Two toothed lifting belts run side by side, and this piece locks both to a backing pad. The belts are 40 mm wide with 14 mm pitch, their centres 26 mm either side of the middle; each tooth needs a groove 10 mm wide and 6.2 deep with a round bottom. The belts' smooth backs lie on the pad, and between them the pad has a rib 11 mm wide, as high as the 4 mm belt back. Six 9 mm holes pass through the rib, 28 mm apart, for M8 screws that come from behind and stand 9 to 11 mm beyond it. Moving steel passes 15.4 mm from the rib's top. If one belt breaks, the other brings 6.9 kN. Eighteen are needed each year.

The load should go through the teeth, not through squeezed polyurethane. So the clamp seats on the rib, metal to metal, and the teeth lie in milled grooves. Twelve teeth share 6.9 kN at 575 N each, and twelve pitches make the length 168.

The thickness is squeezed from both sides. The screws need up to 11 mm of thread and the passing steel leaves 15.4, so I take 13 and keep 2.4 mm clear. The width of 92 covers both belts to their outer edges.

The screws are tapped into the clamp on its centre line, midway between grooves. A 10 mm ball-nosed cutter leaves round groove ends; stopping its centre 7 mm from the middle keeps 0.9 mm of metal between each groove and the nearest thread.

S235 flat bar isn't rolled at 92 x 13, so 100 x 15 is sawn to length and milled to width and thickness. Milling the 24 grooves is the main work.

The part in build123d (millimetres):

```python
"""Belt clamp. Twelve teeth of each belt lie in its grooves."""

from types import SimpleNamespace as Sizes
from build123d import *

X, Y, Z = Vector(1, 0, 0), Vector(0, 1, 0), Vector(0, 0, 1)
DOWN = (Align.CENTER, Align.CENTER, Align.MAX)


def both(a):
    return (-a, a)


def grid(xs, ys):
    return [(x, y) for x in xs for y in ys]


def spaced(count, pitch):
    return [(k - (count - 1) / 2) * pitch for k in range(count)]


LIFT_BELT = Sizes(w=40, t=4, pitch=14, tooth=(10, 6.2), x=-3, lanes=both(26))  # HTD 14M; t: its back; tooth: width and depth of the groove for one
BELT_CLAMP = Sizes(w=92, t=13, length=168, teeth=12, land=7, screws=grid(spaced(6, 2 * LIFT_BELT.pitch), [0]))


def at(x, y, z, up=Z, along=None):
    """A place whose z points up and whose x points along."""
    return Location(Plane((x, y, z), along or (Y if abs(up.X) > 0.9 else X), up))


def level(z):
    return Pos(0, 0, z)


def drill(face, points, d, depth):
    with Locations(*[face * Pos(*p) for p in points]):
        Cylinder(d / 2, depth, align=DOWN, mode=Mode.SUBTRACT)


def pad(face, sketch, height):
    extrude(face * sketch, amount=height, dir=Plane(face).z_dir)


def oblong(w, h, r=0, x=0, y=0):
    with BuildSketch() as sketch:
        with Locations((x, y)):
            RectangleRounded(w, h, r) if r else Rectangle(w, h)
    return sketch.sketch


def slot(d, start, end):
    with BuildSketch() as sketch:
        SlotCenterPoint((Vector(start) + Vector(end)) / 2, end, d)
    return sketch.sketch


def plate(sketch, t, *holes):
    """A flat piece on z = 0; holes are (points, diameter), right through."""
    with BuildPart() as piece:
        pad(level(0), sketch, t)
        for points, d in holes:
            drill(level(t), points, d, t)
    return piece.part


def flat_bar(s, *holes):
    return plate(oblong(s.length, s.w), s.t, *holes)


c, (wide, deep) = BELT_CLAMP, LIFT_BELT.tooth
section = slot(wide, (0, -wide), (0, deep - wide / 2))
with BuildPart() as groove:
    pad(at(0, 0, 0, -Y), section, c.w / 2)
    revolve(Plane.XZ * (section & oblong(wide, 4 * wide, x=wide / 2)), Axis.Z, 180)
with BuildPart() as clamp:
    add(flat_bar(c, (c.screws, 8)))
    with Locations(*[Rot(0, 0, turn_by) * Pos(x, -c.land) for turn_by in (0, 180) for x in spaced(c.teeth, LIFT_BELT.pitch)]):
        add(groove.part, mode=Mode.SUBTRACT)

result = clamp.part
```
